A two-blade folding propeller has its blades on pivot bolts in a hub. This piece supports the bolts' upper ends.

Datum: rotor axis and the hub's top face; x towards the blades.
- M6 pivot bolts at x ±35, inside 10 mm sleeves that end level with the hub's top. The bolts clamp the sleeves.
- Each blade pulls outwards with 3.2 kN at 3,000 rpm, 7 mm below the datum; the hub's lower support is 13 mm below it.
- The hub's middle block reaches x ±17, y ±22 and has through-holes for M4 screws at x ±7, y ±16, which go on into the motor.
- Blade roots of 13 mm radius swing beneath.
- Fertiliser mist; balance matters.
- 12,000 a year.

Without an upper support, each M6 bolt would stand out from the hub and bend under 3.2 kN × 6 mm = 19 N·m, about 1,500 MPa. With one, the pull is shared and about 1.5 kN comes up here.

The two blades pull in opposite directions, so the best shape is a straight tie between the bolts. A spine 18 mm wide and 4.5 mm thick runs the full length. At the bolt hole, with the wings beside it, 74 mm² remain, which gives about 20 MPa. The holes are 6.1 mm, close on the bolts, to place the blades evenly.

Beside the spine the plate is milled down to 2.5 mm. The M4 heads sit there, so the same four screws hold bridge, hub and motor together.

I mill it from 7075-T6 flat bar in two set-ups, then tumble and anodise it. The outline is symmetrical about both axes, for balance.

CAD program (build123d, mm):

```python
"""Hub bridge. The hub's top face, the brief's datum, lies at z = 91."""

import math
from collections import namedtuple
from build123d import *

PIVOT_X = 35
ROOT_R = 13
HUB_Z = (78, 91, 95.5)
POST_X = 17
POST_Y = 22
WING_Z = 93.5
SPINE_Y = 9
HUB_SCREWS = [(x, y) for x in (-7, 7) for y in (-16, 16)]
BOLT_HOLE = 6.1
Z = Vector(0, 0, 1)
SIDES = (-1, 1)
CLEAR = {3: 3.4, 4: 4.5, 5: 5.5, 6: 6.6}


def outline(points):
    """A closed sketch through corners (x, y) or (x, y, radius)."""
    face = Face(Wire.make_polygon([p[:2] for p in points]))
    for p in points:
        if len(p) > 2 and p[2]:
            face = face.fillet_2d(p[2], [face.vertices().sort_by_distance((p[0], p[1], 0))[0]])
    return face if face.normal_at().Z > 0 else -face


def rect(x0, x1, y0, y1, r=0):
    return outline([(x0, y0, r), (x1, y0, r), (x1, y1, r), (x0, y1, r)])


def mirrored(points):
    """The corners of one half, followed by those of the other."""
    return [*points, *[(p[0], -p[1], *p[2:]) for p in reversed(points) if p[1]]]


def prism(sketch, z0, z1, draft=0, on=Plane.XY):
    """The sketch extruded from z0 to z1; with draft it narrows towards z1."""
    rise = Vector(0, 0, abs(z1 - z0))
    solid = Solid.extrude_taper(sketch, rise, draft) if draft else Solid.extrude(sketch, rise)
    return on.location * Pos(0, 0, z0) * (solid if (solid.center().Z > 0) == (z1 > z0) else solid.mirror(Plane.XY))


def pad(sketch, z0, z1, draft=0, on=Plane.XY):
    add(prism(sketch, z0, z1, draft, on))


def pocket(sketch, z0, z1, draft=0, on=Plane.XY):
    add(prism(sketch, z0, z1, draft, on), mode=Mode.SUBTRACT)


def cut(*solids):
    add(list(solids), mode=Mode.SUBTRACT)


def turned(profile):
    """The profile, corners (radius, z), revolved about z."""
    return Solid.revolve(Plane.XZ * outline(profile), 360, Axis.Z)


Hole = namedtuple("Hole", "at way d depth tap thread ream", defaults=(0, 0, 0))


def drill(holes):
    """Drilled, reamed and tapped holes. The depth is that of the drill's tip."""
    tools = []
    for h in holes:
        r, wide, full = h.d / 2, (h.tap or h.ream) / 2, h.depth - h.d / 2 / math.tan(math.radians(59))
        deep = h.thread or full - 0.5
        mouth = [(wide, -1), (wide, deep), (r, deep)] if wide else [(r, -1)]
        tools.append(Plane(h.at, z_dir=h.way).location * turned([(0, -1), *mouth, (r, full), (0, h.depth)]))
    cut(*tools)


def hub_plan():
    tip = PIVOT_X + ROOT_R
    quarter = [(tip, ROOT_R, ROOT_R - 0.5), (POST_X, ROOT_R, 5), (POST_X, POST_Y, 3)]
    return outline(mirrored([*quarter, *[(-x, y, r) for x, y, r in reversed(quarter)]]))


with BuildPart() as bridge:
    pad(hub_plan(), HUB_Z[1], HUB_Z[2])
    for s in SIDES:
        pocket(rect(-50, 50, s * SPINE_Y, s * 30), WING_Z, HUB_Z[2])
    drill([Hole(Vector(x, y, WING_Z), -Z, CLEAR[4], 6) for x, y in HUB_SCREWS] + [Hole(Vector(s * PIVOT_X, 0, HUB_Z[2]), -Z, BOLT_HOLE, 9) for s in SIDES])

result = bridge.part
```
